- Joins a pole-mounted fuse tube to its swinging trunnion in a folding toggle. 20,000 a year; rain and ice.
- Datum (mm): trunnion's swing axis, tube shut; x toward the tube, z up.
- Tube: axis x = 46, 25.9 spigot from z = 7 to a 30 shoulder at z = 59, groove for a 3 mm cross-pin 13 off axis at z = 37. Arc gas leaves below.
- Trunnion: a 12 wide lug on a 6.9 pin at (15, 37), stepped to 5.4 at its riveted end. Stop face at x = 9.8, z = 16 to 23, in a bay 25 wide.
- Latch: two fingers, 20 across, at x = 14.1, tops at z = 11.5, block folding.
- Unlatched, it folds 25° onto the lug's nose, then flat at z = 29.5 to x = 27 in the tube's frame.
- The tube's fall puts an estimated 145 N m between pin and stop face.
- It swings between contacts 35 apart.

The fall decides the material. Pin and stop face are about 18.5 mm apart, so 145 N m becomes 145,000 / 18.5 = 7.8 kN. The web behind the detent is 8 × 7 mm: 140 MPa plus bending, to be tested. Cast brass yields near 120, aluminium bronze near 250.

Investment casting forms barrel, fork and detent in one piece. The cross-pin's hole is drilled before the bore, which would leave the drill half in air. Then the barrel is bored right through to 26 mm, which leaves room for epoxy and lets the gas out.

- **Fork:** a 12.8 mm gap gives the lug 0.4 mm each side. One arm has a 7 mm hole, the other 5.5, so the pin's shoulder seats inside that arm and riveting can't squeeze the fork.
- **Detent:** its back stands 0.2 mm from the stop face. Its tooth is 24 mm wide, so both fingers bear fully.
- **Ledge:** at z = 29.5 it meets the nose and ends the fold.

The part in CadQuery (millimetres):

```python
"""Lower ferrule."""

import math
import cadquery as cq

TUBE_X = 182
SPIGOT_D = 26
LEAD_IN = 0.8
FERRULE_D = 32
LOWER_MOUTH = -244
LOWER_END = -290
BLEND_R = 1
PIN_D = 3
PIN_OFFSET = 13
JOURNAL_X = 136
JOURNAL_Z = -303
REACH = TUBE_X - JOURNAL_X
TOGGLE = (15, 37)
TOGGLE_HOLE = 7
LUG_R = 7.5
FORK_W = 24
FORK_R = 7.5
FORK_GAP = 12.8
TOGGLE_TENON_HOLE = 5.5
EYE_W, KEEL_W, KEEL_X = 8, 20, 28
BRIDGE_TOP = 22
DETENT_X, DETENT_W, TOOTH_W, TOOTH_T, TOOTH_Z, FINGER_TOP = 10, 19, 24, 4, 7.5, 11.5
ON_BASE = (False, True, False)


def tube_seat(d, depth):
    """A ferrule's bore with its lead-in, up from the mouth."""
    mouth = SPIGOT_D / 2 + LEAD_IN
    return (
        cq.Workplane("XZ")
        .polyline([(0, 0), (mouth, 0), (d / 2, mouth - d / 2), (d / 2, depth), (0, depth)])
        .close()
        .revolve(360, (0, 0, 0), (0, 1, 0))
    )


def lower_ferrule_body():
    top, bottom = LOWER_MOUTH - JOURNAL_Z, LOWER_END - JOURNAL_Z
    ferrule = (  # fork
        cq.Workplane("XZ")
        .center((TOGGLE[0] + REACH) / 2, TOGGLE[1])
        .slot2D(REACH - TOGGLE[0] + 2 * FORK_R, 2 * FORK_R)
        .extrude(FORK_W / 2, both=True)
        .cut(cq.Workplane().box(4 * REACH, FORK_GAP, 2 * top))
    )

    # detent, and the step that the trunnion's nose folds onto
    step = TOGGLE[0] + 9
    detent = (
        cq.Workplane("XZ")
        .polyline([
            (DETENT_X + 1, bottom + 1), (REACH, bottom + 1), (REACH, TOGGLE[1] - LUG_R), (step, TOGGLE[1] - LUG_R),
            (step + 3, BRIDGE_TOP - 1), (DETENT_X + 1, BRIDGE_TOP - 1),
        ])
        .close()
        .extrude(EYE_W / 2, both=True)
        .edges(cq.selectors.NearestToPointSelector((step + 3, 0, BRIDGE_TOP - 1)))
        .fillet(2)
    )
    ferrule = ferrule.union(detent)

    for width, up_to in ((DETENT_W, BRIDGE_TOP - 1), (TOOTH_W, FINGER_TOP + 2)):  # back on the trunnion, tooth for the flipper's fingers
        ferrule = ferrule.union(
            cq.Workplane(origin=(DETENT_X, 0, TOOTH_Z))
            .box(TOOTH_T, width, up_to - TOOTH_Z, centered=ON_BASE)
            .edges("|Y")
            .fillet(0.6)
        )

    keel = (  # keel under the fork
        cq.Workplane(origin=(KEEL_X, 0, bottom + 1))
        .box(REACH - KEEL_X, KEEL_W, TOGGLE[1] - FORK_R - bottom - 1, centered=ON_BASE)
        .edges("|Z")
        .fillet(2)
    )
    tube = cq.Workplane(origin=(REACH, 0, bottom)).circle(FERRULE_D / 2).extrude(top - bottom)

    def meets_tube(edge):
        """Whether an upright edge lies where the fork or the keel runs into the tube."""
        c = edge.Center()
        return c.x < REACH and abs(math.hypot(c.x - REACH, c.y) - FERRULE_D / 2) < 0.01

    return ferrule.union(keel).union(tube).edges("|Z").filter(meets_tube).fillet(BLEND_R)


seat = (
    tube_seat(SPIGOT_D, LOWER_MOUTH - LOWER_END)
    .rotate((0, 0, 0), (1, 0, 0), 180)
    .translate((REACH, 0, LOWER_MOUTH - JOURNAL_Z))
)
tenon_hole = cq.Workplane("XZ").moveTo(*TOGGLE).circle(TOGGLE_TENON_HOLE / 2).extrude(FERRULE_D, both=True)
pin_hole = cq.Workplane("XZ").moveTo(REACH - PIN_OFFSET, TOGGLE[1]).circle(PIN_D / 2).extrude(FERRULE_D, both=True)
toggle_hole = cq.Workplane("XZ").moveTo(*TOGGLE).circle(TOGGLE_HOLE / 2).extrude(-FERRULE_D)

result = lower_ferrule_body().cut(seat).cut(tenon_hole).cut(pin_hole).cut(toggle_hole)
```
